Datum: a flat face in a robot's wrist fork, positive into the fork.

- Job: carries a small gear shaft through the fork's wall. One of the two sleeves is also the pivot on which the fork swings.
- Fork: 50 mm bore from 0 to at least 24 mm, four M4 threads on a 63 mm circle.
- Pivot use: a ball bearing of 50 mm bore at 36 to 46 mm and a lip seal at 28 to 36 mm run on the outside. Load there: 26 kN at most, at the drive's peak.
- Gear shaft: up to 20 mm thick, in bearings 15 × 32 × 9 mm at −6 to 3 and at 45 to 54 mm.
- Oil on the two sides must not mix: a two-lipped seal 18 × 28 × 7 mm at 7 to 14 mm, and sealing compound on the flat face.
- Room: a gear turns beyond −10 mm. The flat face is 74 mm across, and the cast floor round it stands 2 mm higher. An axle's 20 mm collar stands 51 mm from the axis.
- 3,000 a year, one design for both places.

Everything here is round and on one axis, so the sleeve is turned from 42CrMo4 bar and only its screw holes are drilled. The lip seal's track, from 28 to 36 mm, is then plunge-ground to Ra 0.2 to 0.8 µm, as a turned spiral can carry oil past the lip.

The outside is 49.98 mm over its whole 54 mm, so one diameter fits the fork's bore, the pivot bearing and the lip seal. In the pivot, 26 kN acts 17 mm beyond the fork's wall. The bending stress is only about 38 MPa, even with the 25 mm bore.

A 72 mm collar, 6 mm thick, takes the four screws and clears the raised floor round the flat face by 1 mm, and the axle's collar by 5 mm. The first shaft bearing is let into the collar, which keeps the sleeve short.

Inside, the bore steps from 32 to 28 to 25 mm and opens to 32 again at the far end. The steps are the shoulders for both bearings and the seal, which goes in before the outer bearing.

The part in build123d (millimetres):

```python
"""Bearing sleeve. Z points into the fork; z = 0 is the collar's outer face, at -6 mm from the brief's datum."""

import functools
import math
from collections import namedtuple
from build123d import *

Seat = namedtuple("Seat", "name plane d depth cored above lead island points", defaults=(0, 4, 0, 0, ((0, 0),)))
Flat = namedtuple("Flat", "name plane width height above walled", defaults=(4, False))
Pocket = namedtuple("Pocket", "name plane width height depth above", defaults=(0,))
Holes = namedtuple("Holes", "name plane points kind d depth above pitch", defaults=(0, 0))  # kind: drill, tap, ream or flat
Round = namedtuple("Round", "outside inside grooves edge recesses lead", defaults=((), (), 0.5, (), 0))
Bearing = namedtuple("Bearing", "bore d width")


def facing(way, x=0, y=0, z=0):
    """The plane through x, y, z that looks along an axis. Its own x is the piece's X, or Y where it looks along X."""
    normal = [{"+": 1, "-": -1}[way[0]] * (axis == way[1]) for axis in "XYZ"]
    return Plane((x, y, z), x_dir=(0, 1, 0) if way[1] == "X" else (1, 0, 0), z_dir=normal)


def polar(radius, angle):
    return radius * math.cos(math.radians(angle)), radius * math.sin(math.radians(angle))


def ring(circle, count, first=None):
    """Evenly spaced points on a pitch circle, half a pitch off the x axis unless the first angle is given."""
    return [polar(circle / 2, (180 / count if first is None else first) + k * 360 / count) for k in range(count)]


POCKET_RADIUS = 10
SNUG = 0.01
TIGHT = 0.02
PITCH = {3: 0.5, 4: 0.7, 5: 0.8, 6: 1, 8: 1.25, 10: 1.5, 12: 1.75, 16: 2, 20: 2.5, 24: 3}
CLEAR = {3: 3.4, 4: 4.5, 5: 5.5, 6: 6.6, 8: 9, 10: 11, 12: 13.5, 16: 17.5, 20: 22, 24: 26}
B_6002 = Bearing(15, 32, 9)
B_16010 = Bearing(50, 80, 10)
SEAL_SLEEVE = Bearing(18, 28, 7)
SLEEVE_BOLTS = ring(63, 4)
SLEEVE_COLLAR = 6
SLEEVE_SEAL_SEAT = 11
SLEEVE = Round([(72, SLEEVE_COLLAR), (B_16010.bore - TIGHT, 54)],
               [(B_6002.d - SNUG, B_6002.width), (SEAL_SLEEVE.d, SLEEVE_SEAL_SEAT), (25, 31), (B_6002.d - SNUG, B_6002.width)], edge=0.7)
SLEEVE_CUTS = [Holes("screws", facing("-Z"), SLEEVE_BOLTS, "drill", CLEAR[4], 7)]
CUT = Mode.SUBTRACT


def outline(plane, corners):
    """A sketch through corners (x, y) or (x, y, radius)."""
    with BuildSketch(plane) as sketch:
        with BuildLine():
            Polyline([c[:2] for c in corners], close=True)
        make_face()
        for x, y, radius in (c for c in corners if len(c) == 3):
            fillet(sketch.vertices().sort_by_distance((x, y, 0))[0], radius)
    return sketch.sketch


def discs(plane, d, points=((0, 0),)):
    with BuildSketch(plane) as sketch:
        with Locations(*points):
            Circle(d / 2)
    return sketch.sketch


def oblong(plane, width, height, radius=0, at=(0, 0)):
    with BuildSketch(plane) as sketch:
        with Locations(at):
            RectangleRounded(width, height, radius) if radius else Rectangle(width, height)
    return sketch.sketch


def spin(profile, plane=Plane.XY, mode=Mode.ADD, start=0, angle=360):
    """Revolves a profile of (radius, height) or (radius, height, fillet) about the plane's normal."""
    axis = Axis(plane.origin, plane.z_dir)
    out = plane.x_dir.rotate(Axis((0, 0, 0), plane.z_dir), start)
    revolve(outline(Plane(plane.origin, x_dir=out, z_dir=out.cross(plane.z_dir)), profile), axis, angle, mode=mode)


def rod(d, start, end, plane=Plane.XY, mode=Mode.ADD, points=((0, 0),)):
    """Extrudes circles from one height over the plane to another."""
    extrude(discs(plane.offset(start), d, points), end - start, dir=plane.z_dir, mode=mode)


def drill_point(d):
    return d / 2 / math.tan(math.radians(70))


def pilot_of(holes):
    """Diameter and depth of the drill that goes before a tap or reamer."""
    pitch = holes.pitch or PITCH.get(holes.d)
    if holes.kind == "tap":
        return round(holes.d - pitch + 0.01, 1), holes.depth + 2 * pitch
    return (holes.d - 0.3, holes.depth + 1) if holes.kind == "ream" else (holes.d, holes.depth)


def cut_profile(cut):
    """The half section of what a seat or hole takes away."""
    r = cut.d / 2
    if isinstance(cut, Seat):
        inner = cut.island / 2
        mouth = [(r, -cut.lead), (r + cut.lead, 0)] if cut.lead else [(r, cut.above)]
        return [(inner, -cut.depth), (r, -cut.depth), *mouth, (inner, mouth[-1][1])]
    d, depth = pilot_of(cut)
    under = [(d / 2, -cut.depth), (d / 2, -depth)] if d < cut.d else []
    return [(0, cut.above), (r, cut.above), (r, -cut.depth), *under, (0, -depth - (0 if cut.kind == "flat" else drill_point(d)))]


def removed_by(cut):
    """The solids that a face, pocket, seat or set of holes takes away."""
    if isinstance(cut, (Flat, Pocket)):
        depth, radius = (cut.depth, POCKET_RADIUS) if isinstance(cut, Pocket) else (0, 25 if cut.walled else 0)
        return [Solid.extrude(oblong(cut.plane.offset(-depth), cut.width, cut.height, radius).face(), cut.plane.z_dir * (depth + cut.above))]
    tool = Solid.revolve(outline(Plane.XZ, cut_profile(cut)).face(), 360, Axis.Z)
    return [cut.plane.location * Pos(x, y) * tool for x, y in cut.points]


def machine(cuts):
    """Takes faces, seats and holes from the part being built."""
    if cuts:
        add([tool for cut in cuts for tool in removed_by(cut)], mode=CUT)


def stepped(steps, edge, way):
    """The (radius, z) points along steps, with a chamfer on each free corner; way is 1 outside and -1 inside."""
    points, z = [], 0
    for k, (d, length) in enumerate(steps):
        before, after = (edge if not 0 <= j < len(steps) else max(min(edge, way * (d - steps[j][0]) / 4), 0) for j in (k - 1, k + 1))
        points += [(d / 2 - way * before, z), (d / 2, z + before), (d / 2, z + length - after), (d / 2 - way * after, z + length)]
        z += length
    return list(dict.fromkeys(points))


def length_of(piece):
    return sum(length for _, length in piece.outside)


def turn(piece):
    """Revolves a turned piece, and sinks its grooves and recesses."""
    inside = stepped(piece.inside, piece.edge, -1) if piece.inside else [(0, 0), (0, length_of(piece))]
    spin(stepped(piece.outside, piece.edge, 1) + inside[::-1])
    for d, z, width in piece.grooves:
        spin([(d / 2, z), (d, z), (d, z + width), (d / 2, z + width)], mode=CUT)
    if piece.lead:
        rim, wall = piece.outside[0][0] / 2, sum(piece.grooves[0][1:])
        spin([(rim - piece.lead, wall), (rim + 1, wall), (rim + 1, wall + piece.lead + 1)], mode=CUT)
    for d, z, width in piece.recesses:
        rod(d, z, z + width, mode=CUT)


def turned(piece, cuts=()):
    with BuildPart() as part:
        turn(piece)
        machine(cuts)
    return part.part


@functools.cache
def make_bearing_sleeve():
    return turned(SLEEVE, SLEEVE_CUTS)


result = make_bearing_sleeve()
```
